A control box on the right of a robot's column needs a top that keeps rain out and holds what the operator reads and presses. The box is 284 mm wide and 183 deep, measured from its back; its lid's face lies at 187 and the lid's screw heads end at 190. The top has to take an emergency stop (22 mm thread, 40 mm head), a sounder (22 mm thread, 29.5 mm head), four lamps (12 mm thread), two vacuum gauges (40 mm body, 48 mm rim) and two M16 tube glands with nuts 22 mm across flats. The tubes from the glands go up to the boom, beside the column. Forty boxes a year are built.

Rain and finger room decide this piece. It is a flat sheet of 2 mm DC01, 284 × 191 mm, welded to the box. The extra 8 mm of depth overhangs the lid and its screws, so water drips clear of the gasket.

The stop sits near one end, 85 mm from the back, with 30 mm between its head and the sounder: a hand can hit it without aiming. Lamps and gauges stand toward the front, where they are read. The gauges are 55 mm apart, which leaves 7 mm between rims. The glands are at the back, near the column, 32 mm apart so that their nuts clear.

Holes are 0.2 to 0.5 mm over the threads, and the units' own seals cover them. One laser pass cuts everything, and a changed layout for one customer costs only a new file.

The model, in CadQuery:

```python
"""Control top."""

import cadquery as cq

BOX_W = 284
BOX_DEEP = 183
BOX_T = 2
DRIP_LIP = 8
STOP_AT, GAUGES_AT, VACUUM_OUT = (-95, 85), [(45, 140), (100, 140)], [(84, 30), (116, 30)]
STOP_HOLE = 22.3
GAUGE_HOLE = 40.5
GLAND_HOLE = 16.2
LAMPS_AT = [(2, 150), (-24, 150), (-50, 150), (-24, 122)]
LAMP_D = 12
SOUNDER_AT = (-95, 150)


def holes(d, *centres):
    """Cutters for round holes through the sheet."""
    return cq.Workplane("XY").pushPoints(centres).circle(d / 2).extrude(BOX_T)


round_holes = [(STOP_HOLE, [STOP_AT, SOUNDER_AT]), (LAMP_D + 0.2, LAMPS_AT), (GAUGE_HOLE, GAUGES_AT), (GLAND_HOLE, VACUUM_OUT)]
overhang = DRIP_LIP

end = (
    cq.Workplane("XY")
    .box(BOX_W, BOX_DEEP + overhang, BOX_T, centered=(True, False, False))
    .edges("|Z")
    .fillet(2 * BOX_T)
)
for d, centres in round_holes:
    end = end.cut(holes(d, *centres))

result = end
```
